- A finger that stands up to keep a 1,000 kg pallet on a vehicle's deck, and swings down by 90° to let it off.
- Datum: the motor shaft it sits on; z up.
- Shaft end: 12 mm diameter with two flats 9 mm apart, 8.5 mm long between its shoulder and a retaining washer.
- The pallet's underside passes at z 138.
- A backing plate stands 1 mm behind the shaft's shoulder and reaches up to z 128.
- At z 98 it swings through a slot that ends 162 mm to one side and 47 mm to the other. Below the slot, from z 68 to z 96, a guard's wall runs along the pallet's side of the finger, its face 10 mm in front of the shaft's shoulder.
- Push from the pallet: 1.4 kN, at the tip at worst. The motor gives 6 N m.
- 120 a year; dry, with wear from wood.

A flat bar with one shaped hole is enough, so the laser makes it complete, hole included, but for the bevel named below; zinc plating follows.

It reaches z 185, which puts 47 mm in front of the pallet, the top 4 mm of it bevelled. Its outer corner then swings within about 186 mm and passes the slot's end. The thickness of 8 mm leaves 0.5 mm of float on the shaft. That lets the finger tilt until it rests on the backing plate, so the shaft is pulled and hardly bent.

A tip with square edges could catch under the guard's wall on its way up. The hole's 0.2 mm of play over 8 mm of thickness lets the tip lean 0.2 / 8 × 175 = 4.4 mm toward the wall, and the float adds 0.5 mm, but the wall is only 2 mm away. The tip can so come 4.9 - 2 = 2.9 mm too far forward. The finger therefore has a bevel of 4 mm × 45° on the pallet's side, round the tip and 40 mm down both edges, ground before plating. The wall's lower edge meets this slope and pushes the tip back behind the wall. The bevel ends at z 145, above the backing plate's edge, where the stress is highest. The finger must be fitted with its bevel toward the pallet.

Above the plate's edge the push has a lever of 57 mm: 1.4 kN × 57 mm = 80 N m. A section 50 × 8 mm has 533 mm³, so the stress is 150 MPa. I use S355 for reserve against knocks.

The flats drive it without a key, with 0.1 mm of play on each side. Swinging up its 0.64 kg takes about 0.5 N m.

The part in build123d (millimetres):

```python
"""Stop finger, drawn lying down: the shaft's axis is Z, the brief's z (up) is Y here, and the face toward the pallet is z = 0."""

from functools import cache
from build123d import *

FINGER_L = 185
FINGER_W = 50
FINGER_T = 8
FINGER_SHAFT = 12
FINGER_FLAT = 4.5
FINGER_BEVEL = 4  # leads a leaning tip up behind the guard's wall
FINGER_BEVEL_L = 40


def across(size):
    return -size / 2, size / 2


def slab(xs, ys, zs, radius, axis="z", mode=Mode.ADD):
    """A box whose edges along one axis are rounded."""
    us, vs, ws, plane = {"x": (ys, zs, xs, Plane.YZ), "y": (xs, zs, [-y for y in ys], Plane.XZ), "z": (xs, ys, zs, Plane.XY)}[axis]
    with BuildSketch(plane.offset(min(ws))) as sketch:
        with Locations((sum(us) / 2, sum(vs) / 2)):
            RectangleRounded(abs(us[1] - us[0]), abs(vs[1] - vs[0]), radius)
    extrude(sketch.sketch, abs(ws[1] - ws[0]), dir=plane.z_dir, mode=mode)


@cache
def make_stop_finger():
    with BuildPart() as p:
        foot, knee = -FINGER_W / 2, FINGER_L - FINGER_BEVEL_L
        slab(across(FINGER_W), (0, FINGER_L), (0, FINGER_T), 12)
        chamfer(p.faces().sort_by(Axis.Z)[0].edges(), FINGER_BEVEL)
        with Locations((0, (foot + knee) / 2, FINGER_T / 2)):
            Box(FINGER_W, knee - foot, FINGER_T)  # the full section, up to where the bevel starts
        fillet(p.edges().filter_by(Axis.Z).sort_by(Axis.Y)[:2], 12)
        with BuildSketch() as flatted:
            Circle(FINGER_SHAFT / 2 + 0.1)
            Rectangle(2 * FINGER_FLAT + 0.2, 2 * FINGER_SHAFT, mode=Mode.INTERSECT)
        extrude(flatted.sketch, FINGER_T, mode=Mode.SUBTRACT)
    return p.part


result = make_stop_finger()
```
